- Cross-piece that carries half of a 166 kg transformer core, 814 N, between two steel channels.
- Datum: mid-depth of the core and the channels' undersides.
- The core stands on an insulating packer, 50 mm wide and 120 mm long across the depth, level with the channels' undersides.
- Each channel spans 66 to 116 mm from mid-depth. Its lower flange, 4.76 mm thick, has a clearance hole for M6 at 95 mm; screws with 12 mm shanks come from above.
- The case floor is 12 mm below. The channels stand on rubber pads that sink 0.5 mm, and nothing else may touch the floor, or hum gets through.
- Dry indoor air.
- Make 3,000 a year.

This bar hangs beneath the channels, so thickness is a compromise between strength and the gap to the floor. At 8 mm it leaves 3.5 mm once the pads have settled. A 12 mm bar would touch and bridge the rubber.

The load is spread over 120 mm and held by screws 190 mm apart, so the bending moment is 407 x (95 - 30) = 26,500 N mm. A section of 50 x 8 mm has 533 mm³, which gives 50 MPa against a yield of 235 for S235 steel.

The two holes are tapped M6 right through. There is no room for nuts below, and the screws reach 7.2 mm into the bar without coming out underneath. Each holds 407 N.

The width matches the packer, and the 220 mm length ends inside the channels' edges. Flat stock in this size only needs sawing, drilling, tapping, tumbling and paint.

The part in CadQuery (millimetres):

```python
"""Yoke bearer. y = 0 is the core's mid-depth; z = 0 is the bar's underside, 8 mm below the channels' undersides."""

import cadquery as cq

BOTH = (1, -1)
SCREW_D = 6
STACK = 120
BOARD_T = 6  # between the core and a channel's back
CLAMP_Y = STACK / 2 + BOARD_T
GAUGE = 29  # from a channel's back to its flange holes
GAUGE_Y = CLAMP_Y + GAUGE
BEARER_W, BEARER_L, BEARER_T = 50, 220, 8  # the packer is as wide
BEARER_HOLES = [(0, s * GAUGE_Y) for s in BOTH]

result = (
    cq.Workplane("XY")
    .rect(BEARER_W, BEARER_L)
    .pushPoints(BEARER_HOLES)
    .circle(SCREW_D / 2)
    .extrude(BEARER_T)
)
```
